Design the screw cap that seals a 50 mL polypropylene sample tube against 0.95 bar, from −80 to 60 °C, with nothing but clean plastic facing the sample. Measured down from the tube's flat rim, the neck is 29.73 mm outside; the bore is 27.83 mm at the rim, narrows 0.5° a side and starts with an R0.5 edge. Two right-hand ridges, 450° long with 6 mm lead, are centred from 1.4 to 8.9 mm; they measure 31.5 mm over crests 0.9 mm wide before rounding, with 30° flanks. Neighbouring tubes stand at 36 mm pitch, and the cap may reach 4 mm above the rim and 15 mm below it. A gloved hand must open it with 0.5 N·m; a machine closes it at 0.6 N·m, 100 million times a year.

A plug injection moulded with the cap seals without a liner. Its lip is 4.5 mm long and carries a bead 0.4 mm larger than the bore, 3.8 mm below the rim; the ceiling stops on the rim as a second seal.

High-density polyethylene suits this: it stays tough in the cold, the lip gives easily, and the skirt can stretch about 5% to strip its 30.2 mm thread off the mould core. That saves an unscrewing tool. A 35 mm flange widens the mouth face that the stripper pushes on, and a 0.5 mm chamfer there leads the cap over the neck's thread.

The top is 1.25 mm over the rim but 2.1 mm in the middle, where the gate dimple leaves 1.79 mm. Even with a free edge the middle sees 1.275 × 0.095 × 15.75² / 1.79² = 9.4 MPa, against about 25 MPa yield at room temperature and 12 MPa at 60 °C. So the top holds hot too, but only by 12 / 9.4 = 1.3 times, and it would creep under lasting pressure there. Closing takes 600 / 17.3 = 35 N at the surface, so 88 fine flutes give grip.

The part in build123d (millimetres):

```python
"""Cap, mouth down: z = 0 is its mouth, z points up, and the tube's rim meets the ceiling at z = 11.75.

HEIGHT, CONE_H, RIM_Z, CAP_Z, THREAD_Z and the z of barrel_r and bore_r are heights above the tube's tip.
"""

from math import radians, tan
from build123d import *

HEIGHT = 115.8
SHOULDER_D = 28.2
DRAFT = 0.5
CONE_H = 15.2
WALL = 1.05  # leaves a mouth of 27.8
LEAD_IN = 0.5  # at the mouths of tube and cap
CAP_H = 13
CAP_DRAFT = 1
CAP_D = 34.6  # over the ribs, at the flange
CAP_TOP = 1.25  # thickness over the rim
PANEL, PANEL_D = 2.1, 14  # the top's thickness in the middle, and how far across it reaches
PANEL_EDGE = 1.6  # its thickness at the plug
CAP_EDGE_R = 1.3
FLANGE_D, FLANGE_H = 35, 0.8
FLUTES, FLUTE_W, FLUTE_DEPTH, FLUTE_R = 88, 0.95, 0.4, 0.3  # FLUTE_DEPTH: before rounding
CAP_BORE = 31.9  # at the mouth
CAP_INSIDE_R = 0.8
PLUG_H, PLUG_GAP = 4.5, 0.05
PLUG_ROOT_W, PLUG_TIP_W = 0.65, 0.35
PLUG_ROOT_R, PLUG_TIP_R = 0.3, 0.1
BEAD_BELOW_RIM, BEAD_W, BEAD_R = 3.8, 0.2, 0.4
BEAD_RAMP = 0.9  # length of its upper side, over which it strips from the mould
PLUG_NOSE = 0.4  # lead-in, a side
SQUEEZE = 0.4  # on the diameter; moulding scatter may take 0.2 of it, and -80 C 0.13
GATE_D, GATE_SUNK, DIMPLE_DEPTH = 1.2, 0.2, 0.3
CAP_DIMPLE_D = 3.4
STARTS, LEAD = 2, 6
THREAD_ARC = 450  # degrees of each ridge
RUN_OUT, RUN_OUT_DROP = 30, 0.6  # over these degrees each end sinks by so much
THREAD_D = 31.5  # over the tube's crests, at the lower end; both threads narrow upward by DRAFT
NUT_D = 30.2  # inside the cap's crests, at the lower end; the cap stretches 5% to strip off its core
CREST_W, CREST_R, FLANK = 0.9, 0.2, 30  # CREST_W: between the flanks, before rounding
RIDGE_H = 1.1  # from the crest to its foot inside the wall
THREAD_BELOW_RIM = 1.4
TAPER = tan(radians(DRAFT))
CAP_TAPER = tan(radians(CAP_DRAFT))
RIM_Z = HEIGHT - CAP_TOP
CAP_Z = HEIGHT - CAP_H
CEILING = CAP_H - CAP_TOP
RISE = LEAD * THREAD_ARC / 360
THREAD_Z = RIM_Z - THREAD_BELOW_RIM - RISE
RIDGE_W = CREST_W + (THREAD_D - NUT_D) / 2 * tan(radians(FLANK))  # halfway up the flanks that bear
NUT_Z = THREAD_Z - CAP_Z - RIDGE_W  # shut, the cap's ridges bear under the tube's


def barrel_r(z):
    return SHOULDER_D / 2 + (z - CONE_H) * TAPER


def bore_r(z):
    return barrel_r(z) - WALL


BEAD_CREST_R = bore_r(RIM_Z - BEAD_BELOW_RIM) + SQUEEZE / 2
PLUG_END_R = BEAD_CREST_R - PLUG_NOSE


def corners(sketch, *heights):
    """A half section's corners at these heights, from the axis outward."""
    return [v for v in sketch.vertices().sort_by(Axis.X) if v.X > 0.01 and any(abs(v.Y - z) < 0.001 for z in heights)]


def make_ridge(crest_r, way, z):
    """One start of the thread, rising from z and running out at both ends; way is 1 on the neck, -1 in the cap."""
    lean = tan(radians(FLANK))
    with BuildPart() as ridge:
        for angle in range(0, THREAD_ARC + 1, 10):
            to_end = min(angle, THREAD_ARC - angle)
            drop = RUN_OUT_DROP * max(0, 1 - to_end / RUN_OUT) ** 2
            up = LEAD * angle / 360
            foot_r = crest_r - up * TAPER - way * RIDGE_H
            height = RIDGE_H - drop
            with BuildSketch(Plane(Pos(0, 0, z + up) * Rot(0, 0, angle) * Plane.XZ.location)) as section:
                with Locations((foot_r + way * height / 2, 0)):  # tilted, so that the crest has draft
                    Trapezoid(CREST_W + 2 * height * lean, height, 90 - FLANK, rotation=CAP_DRAFT - 90 * way)
                fillet(section.vertices().sort_by(lambda v: abs(v.Y))[:2], CREST_R)
        loft()
    return ridge.part


def make_dimple(d):
    """The dished hollow round a gate pip, in a face at z = 0 that looks down."""
    with BuildPart() as dimple:
        with BuildSketch(Plane.XZ):
            with BuildLine():
                Polyline((d / 2, 0), (0, 0), (0, GATE_SUNK), (GATE_D / 2, GATE_SUNK))
                ThreePointArc((GATE_D / 2, GATE_SUNK), ((GATE_D + d) / 4, DIMPLE_DEPTH), (d / 2, 0))
            make_face()
        revolve(axis=Axis.Z)
    return dimple.part


ridge = make_ridge(NUT_D / 2, -1, NUT_Z)
dimple = make_dimple(CAP_DIMPLE_D)
stem_r = bore_r(RIM_Z) - PLUG_GAP
bead_z, tip_z = CEILING - BEAD_BELOW_RIM, CEILING - PLUG_H
with BuildPart() as cap:
    with BuildSketch(Plane.XZ) as section:
        # Flange, skirt, top and plug
        Polygon((CAP_BORE / 2 + LEAD_IN, 0), (FLANGE_D / 2, 0), (FLANGE_D / 2 - FLANGE_H * CAP_TAPER, FLANGE_H),
                (CAP_D / 2, FLANGE_H), (CAP_D / 2 - (CAP_H - FLANGE_H) * CAP_TAPER, CAP_H), (0, CAP_H),
                (0, CAP_H - PANEL), (PANEL_D / 2, CAP_H - PANEL), (stem_r - PLUG_ROOT_W, CAP_H - PANEL_EDGE),
                (PLUG_END_R - PLUG_TIP_W, tip_z), (PLUG_END_R, tip_z),
                (BEAD_CREST_R, bead_z - BEAD_W / 2), (BEAD_CREST_R, bead_z + BEAD_W / 2),
                (stem_r - (BEAD_BELOW_RIM - BEAD_RAMP) * TAPER, bead_z + BEAD_RAMP), (stem_r, CEILING),
                (CAP_BORE / 2 - (CEILING - LEAD_IN) * CAP_TAPER, CEILING), (CAP_BORE / 2, LEAD_IN), align=None)
        fillet(corners(section, CAP_H), CAP_EDGE_R)
        fillet(corners(section, CEILING)[-1], CAP_INSIDE_R)
        fillet([corners(section, CEILING)[0], *corners(section, CAP_H - PANEL_EDGE)], PLUG_ROOT_R)
        fillet(corners(section, bead_z - BEAD_W / 2, bead_z + BEAD_W / 2, bead_z + BEAD_RAMP), BEAD_R)
        fillet(corners(section, tip_z), PLUG_TIP_R)
    revolve(axis=Axis.Z)
    with Locations(Location((0, 0, CAP_H), (180, 0, 0))):
        add(dimple, mode=Mode.SUBTRACT)
    # Grip: round-bottomed flutes that lean with the skirt and run out in the rounded edge
    with BuildPart(mode=Mode.PRIVATE) as flute:
        with BuildSketch(Plane.XY.offset(FLANGE_H)):
            reach = FLUTE_DEPTH + 0.05
            half = FLUTE_W / 2 * reach / FLUTE_DEPTH
            root_r = CAP_D / 2 - FLUTE_DEPTH
            Polygon((root_r, 0), (root_r + reach, -half), (root_r + reach, half), align=None)
        extrude(amount=CAP_H, dir=(-CAP_TAPER, 0, 1))
        fillet(flute.edges().group_by(Axis.Z)[1].sort_by(Axis.X)[0], FLUTE_R)
    with PolarLocations(0, FLUTES):
        add(flute.part, mode=Mode.SUBTRACT)
    # Thread
    with PolarLocations(0, STARTS):
        add(ridge)

result = cap.part
```
